- Upright at the left of a switchboard frame section, between the breaker cells and the copper bus. 1,500 a year, indoors.
- Datum: section's left side x = 0, front y = 0, floor z = 0.
- Stands on the base at z 50. An end sheet lies on x = 0, with M6 screws at y 708, every 286 mm from z 308 to 2310.
- The cells' rear wall meets it at y 512. The rear top rail butts on y 724, up to z 2335.
- Bus braces start at x 31 and bear on y 724, with M8 screws at x 42, z 565, 1190 and 1845. A 7 mm hole for a wire standoff goes at x 42, z 850.
- Over the roof, a vent panel is screwed (M6) to y 512 at x 18, z 2400. A hood rests on z 2425, its back at y 622. Behind that, a lifting angle lies on z 2335.
- Sling pull enters at y 640 to 718: 1900 x 9.81/6 = 3.1 kN, or 6.2 kN with half the slings slack.
- All screws have 1 mm pitch.

One post has to join the base, cell wall, bus braces, roof hood and sling pull, so I fold it as a single channel from 3 mm S235, laser-cut and welded into the frame. Its 212 mm web lies flush at the section's side for the end sheet, and its two flanges face the cells and the bus.

The flanges are 52 mm wide. The braces begin at x 31 and their screws sit at x 42, which leaves 6 mm of steel outside each M8 thread. The sheet is tapped directly: 3 mm gives three turns at 1 mm pitch.

The front 110 mm of the channel runs on 90 mm above the roof, to carry the vent panel and the hood. The rest stops at z 2335, where the lifting angle lies. A 2 mm notch in the top corner clears the bend of the hood.

Lifting hardly loads it: 6.2 kN on about 900 mm² is 7 MPa. The slings hang in the lifting angle's upright leg at y 709, 91 mm behind the middle of the web, and with a section modulus of about 52,000 mm³ this bending adds 6200 x 91/52,000 = 11 MPa. That makes less than 20 MPa in all, where S235 yields at 235 MPa.

The part in FreeCAD (millimetres):

```python
"""Bus post left."""

import FreeCAD as App
import Part
from FreeCAD import Vector

HEIGHT = 2337
SHEET, FRAME = 2, 3  # thicknesses, and the inside radii of their bends
M6 = 6
M8 = 8
CLEAR = 7
DECK = 50
ROOF = HEIGHT - SHEET
BUS_FRONT, BUS_STEP, BUS_BACK, BUS_FLANGE = 512, 622, 724, 52
FLANGE_SCREW, RAIL_SCREW = 42, 18  # from a section's side
SEAM_SCREW = 708
SIDE_ROWS = [22 + 286 * k for k in range(9)]
HOOD_TOP = 2425
VENT_SCREW_Z = 2400
BRACES = (600, 1225, 1880)
BRACE_SCREW = 35
FEED_TIE_Z = 850


def box(x0, x1, y0, y1, z0, z1):
    return Part.makeBox(x1 - x0, y1 - y0, z1 - z0, Vector(x0, y0, z0))


def holes(diameter, centres, axis, start, end):
    """Cylinders along x, at (y, z) centres, or along y, at (x, z) centres."""
    if axis == "x":
        return [Part.makeCylinder(diameter / 2, end - start, Vector(start, y, z), Vector(1, 0, 0)) for y, z in centres]
    return [Part.makeCylinder(diameter / 2, end - start, Vector(x, start, z), Vector(0, 1, 0)) for x, z in centres]


def block(inset, radius):
    """The post's envelope, inset from the web and flanges, with its two upright edges at the web rounded."""
    solid = box(inset, BUS_FLANGE, BUS_FRONT + inset, BUS_BACK - inset, DECK, HOOD_TOP)
    edges = [e for e in solid.Edges
             if abs(e.CenterOfMass.x - inset) < 0.01 and abs(e.Length - (HOOD_TOP - DECK)) < 0.01]
    return solid.makeFillet(radius, edges)


post = block(0, 2 * FRAME).cut(block(FRAME, FRAME))
post = post.cut(box(0, BUS_FLANGE, BUS_STEP, BUS_BACK, ROOF, HOOD_TOP))
post = post.cut(box(0, FRAME, BUS_STEP - SHEET, BUS_STEP + SHEET, HOOD_TOP - SHEET, HOOD_TOP + SHEET))  # room for the hood's bend

screws = holes(M6, [(SEAM_SCREW, z) for z in SIDE_ROWS[1:]], "x", 0, FRAME)
screws += holes(M6, [(RAIL_SCREW, VENT_SCREW_Z)], "y", BUS_FRONT, BUS_FRONT + FRAME)
screws += holes(M8, [(FLANGE_SCREW, z - BRACE_SCREW) for z in BRACES], "y", BUS_BACK - FRAME, BUS_BACK)
screws += holes(CLEAR, [(FLANGE_SCREW, FEED_TIE_Z)], "y", BUS_BACK - FRAME, BUS_BACK)

result = post.cut(screws).removeSplitter()
Part.show(result)
```
